Background: a pneumatic nipper cuts copper wire up to 1 mm between two edges that meet head-on. This is the cutting edge of one jaw.

Measured from the jaw's pivot, and from the middle plane of the jaw:
- the jaw offers a flat seat 2.5 mm below the middle plane, with a shoulder 12.4 mm out and a 0.5 mm radius in that corner;
- a locating hole in the seat, 2.5 mm across and 0.6 mm deep, lies 15.5 mm out and 3.8 mm behind the line where the edges meet;
- the jaw's underside before the shoulder is 3.45 mm below the middle plane, and its back curves at 35 mm radius;
- the points must reach 22 to 30 mm out.

The wire end below must be left flat. Stall load is 400 N, 19.3 mm out. The opposite edge can lie up to 0.02 mm higher or lower. The maker has no diamond wheels. Yearly need 1,500.

Without diamond wheels carbide is out, so the blade is O1 tool steel, hardened to about 60 HRC. It is milled, copper-brazed to the jaw, hardened with it, and ground last. It will need regrinding sooner than carbide would.

The blade is 1.5 mm thick, so its flat side lies 4 mm below the middle plane, 0.55 mm under the jaw. Nothing on the jaw then keeps the cut from lying close to the coil. A 25° ramp at the root leads down to that level. Above the flat side the bevel rises at 55°.

The edge isn't ground to nothing: it ends in a land 0.05 mm high. Even with the other edge 0.02 mm out of plane, the lands still meet, and neither rides up the other's bevel.

A boss, 2.42 mm across and 0.5 mm high, drops into the seat's hole and holds the blade against the shoulder for brazing. A 0.5 mm chamfer clears the corner radius. The back follows the jaw's curve and narrows to 0.4 mm at the point, 25.8 mm out.

CAD program (FreeCAD, mm):

```python
"""Rear blade."""

from math import radians, sqrt, tan

import FreeCAD as App
import Part
from FreeCAD import Vector

REAR = 1
SLOT_W = 7
JAW_T = SLOT_W - 0.1
HUB_R = 8
FLOOR_R = 0.5  # radius in the corner of the jaw's seat, which the blade's chamfer clears
BACK_R = 35  # curved back of arm and blade
BLADE_T = 1.5
BLADE_ROOT, BLADE_TIP = 12.4, 25.8
TIP_W = 0.4
FLUSH_Z = -4  # the flat side, which carries the cutting edge
BEVEL_ANGLE = 55
EDGE_LAND = 0.05  # the edges meet on this flat, and can't ride up each other's bevel
BOSS_X, BOSS_Y = 3.8, 15.5  # a boss on the blade sits in the jaw's seat and holds it against the shoulder for brazing
BOSS_HOLE_D, BOSS_HOLE_DEPTH = 2.5, 0.6
BOSS_D, BOSS_H = BOSS_HOLE_D - 0.08, BOSS_HOLE_DEPTH - 0.1
RAMP_ANGLE = 25  # from the jaw's side down to the flat side
BACK_Y = BLADE_TIP - sqrt(BACK_R ** 2 - (BACK_R - HUB_R + TIP_W) ** 2)  # where the back begins to curve


def back_x(y):
    """Width of arm and blade, from the cutting edge to the back, at y from the pivot."""
    return HUB_R - BACK_R + sqrt(BACK_R ** 2 - (y - BACK_Y) ** 2)


def polygon_face(points):
    return Part.Face(Part.makePolygon(points + points[:1]))


def bevel(side, start):
    """What the wheel takes away above the cutting edge, from start to beyond the point."""
    rise = JAW_T / 2 - FLUSH_Z - EDGE_LAND
    profile = polygon_face([
        Vector(0, -start, FLUSH_Z + EDGE_LAND),
        Vector(side * rise / tan(radians(BEVEL_ANGLE)), -start, JAW_T / 2),
        Vector(0, -start, JAW_T / 2),
    ])
    return profile.extrude(Vector(0, -BLADE_TIP, 0))


def blade_outline(side, stock=0):
    """A blade seen along the pivot, with any grinding stock on its cutting edge."""
    root = Vector(side * back_x(BLADE_ROOT), -BLADE_ROOT, 0)
    tip = Vector(side * TIP_W, -BLADE_TIP, 0)
    middle_y = (BLADE_ROOT + BLADE_TIP) / 2
    middle = Vector(side * back_x(middle_y), -middle_y, 0)
    lines = Part.makePolygon([root, Vector(-side * stock, -BLADE_ROOT, 0), Vector(-side * stock, -BLADE_TIP, 0), tip])
    back = Part.Arc(tip, middle, root).toShape()
    return Part.Face(Part.Wire(lines.Edges + [back]))


side = REAR

drop, top = -JAW_T / 2 - FLUSH_Z, FLUSH_Z + BLADE_T
blade = blade_outline(side).translated(Vector(0, 0, FLUSH_Z)).extrude(Vector(0, 0, BLADE_T))
blade = blade.cut(bevel(side, BLADE_ROOT))

# ramp at the root, and a chamfer that clears the seat's corner
ramp = polygon_face([
    Vector(-HUB_R, -BLADE_ROOT, -JAW_T / 2),
    Vector(-HUB_R, -BLADE_ROOT - drop / tan(radians(RAMP_ANGLE)), FLUSH_Z),
    Vector(-HUB_R, -BLADE_ROOT, FLUSH_Z),
]).extrude(Vector(2 * HUB_R, 0, 0))
chamfer = polygon_face([
    Vector(-HUB_R, -BLADE_ROOT, top - FLOOR_R),
    Vector(-HUB_R, -BLADE_ROOT, top),
    Vector(-HUB_R, -BLADE_ROOT - FLOOR_R, top),
]).extrude(Vector(2 * HUB_R, 0, 0))
blade = blade.cut(ramp).cut(chamfer)

boss = Part.makeCylinder(BOSS_D / 2, BOSS_H, Vector(side * BOSS_X, -BOSS_Y, top))
blade = blade.fuse(boss).removeSplitter()

result = blade
Part.show(result)
```
